One telescopic shaft slides inside another, and its inner end needs a guide that keeps it central.

- Outer tube: 73 mm bore, hard-anodised aluminium.
- Seat on the inner shaft: a groove 66 mm in diameter and 18.1 mm wide, between a 71 mm shoulder and a 68 mm bead at the free end. One turn of 0.2 mm shim tape lies in it.
- Side load: about 200 N. No torque and no end-stop force.
- Play in the tube: 0.1 mm on the diameter, and it must not seize between 5 and 40 °C.
- It has to come off over the bead, so that thicker tape can take up wear.
- No grease. 40 a year.

Dry sliding on hard anodising suits acetal, and a plain ring is quickly turned from it. It is 72.9 mm outside for the 0.1 mm of play, 66.4 mm inside to sit on the tape, and 18 mm long. At 200 N the pressure is only about 0.2 MPa.

A closed ring would grow with heat and bind, and could not pass the bead. So it has a 2 mm slit. Over 30 °C the ring's length round the circle grows by about 0.7 mm, which the slit takes up. To pass the 68 mm bead the slit opens by some 5 mm, easy for a 3.25 mm wall. Thicker tape spreads the ring in the same way and restores the fit. Chamfers of 1 mm lead it into the tube.

The part in build123d (millimetres):

```python
"""Slider. It carries no torque and no stop force."""

from build123d import *

SLIT = 2  # of an acetal ring that is sprung into its groove; it takes up the ring's growth with heat
TELESCOPE_BORE = 73
SLIDER_WIDTH = 18
SLIDER_SEAT = 66
SLIDER_SHIM = 0.2
SLIDER_PLAY = 0.1


def outline(corners, plane=Plane.XY, circle=None):
    """A sketch through the corners, joined to a circle (centre, radius) if there is one."""
    with BuildSketch(plane) as sketch:
        Polygon(*[c[:2] for c in corners], align=None)
        for u, v, *edge in corners:
            if edge:
                corner = sketch.vertices().sort_by_distance((u, v, 0))[0]
                fillet(corner, edge[0]) if edge[0] > 0 else chamfer(corner, -edge[0])
        if circle:
            with Locations(circle[0]):
                Circle(circle[1])
    return sketch.sketch


def turned(section, mode=Mode.ADD):
    """Revolves corners (radius, z) about Z."""
    revolve(outline(section, Plane.XZ), Axis.Z, mode=mode)


def slide_ring(outside, bore, length):
    return [(bore / 2, 0), (outside / 2, 0, -1), (outside / 2, length, -1), (bore / 2, length)]


def slit_ring(section):
    turned(section)
    Box(section[1][0] + 1, SLIT, section[2][1], align=(Align.MIN, Align.CENTER, Align.MIN), mode=Mode.SUBTRACT)


SLIDER_BORE = SLIDER_SEAT + 2 * SLIDER_SHIM
SLIDER_SECTION = slide_ring(TELESCOPE_BORE - SLIDER_PLAY, SLIDER_BORE, SLIDER_WIDTH)

with BuildPart() as part:
    slit_ring(SLIDER_SECTION)

result = part.part
```
